When the two halves of a stamping tool are lifted apart, the ball cage on each guide post must not slide off; this piece sits on the post's tip and holds it. The tip is a flat 26 mm across with an M8 thread, for an ISO 10642 M8 x 20 screw whose head is 17.9 mm wide. The cage has a 32.5 mm bore, a 39 mm outside diameter and a spring behind it that presses with 6 N. The piece must pass freely through a 40.01 mm bushing bore at up to 150 strokes a minute. With the tool parked on a bench it also stands on a steel floor with a 20 mm hole in it, carrying up to 150 N. Four go into each of 300 tools a year, 1,200 in all.

The diameter has to fall between the cage's 32.5 mm bore and the bushing's 40.01 mm. I take 38 mm, which leaves 1 mm a side in the bushing and overlaps the cage by 2.75 mm all round.

The same disc is the foot on which the parked tool stands. The given screw has a countersunk head, so it lies flush in a 90 degree countersink, 17.9 mm wide. The countersink is 4.45 mm deep. A thickness of 6 mm leaves about 1.5 mm of straight 9 mm hole below it, so the screw clamps on a full cone.

The loads are small, so plain C45 is enough, turned from bar and blackened. The 0.5 mm chamfers on both rims help the disc into the bushing.

The model, in build123d:

```python
"""Cage stopper."""

from build123d import *

BREAK = 0.5  # small chamfer on both rims
STOPPER_D, STOPPER_H, STOPPER_HOLE, STOPPER_SINK = 38, 6, 9, 17.9

with BuildPart() as stopper:
    with BuildSketch():
        Circle(STOPPER_D / 2)
    extrude(amount=STOPPER_H)
    chamfer(stopper.edges().filter_by(GeomType.CIRCLE), BREAK)
    with Locations((0, 0, STOPPER_H)):
        CounterSinkHole(STOPPER_HOLE / 2, STOPPER_SINK / 2, counter_sink_angle=90)

result = stopper.part
```
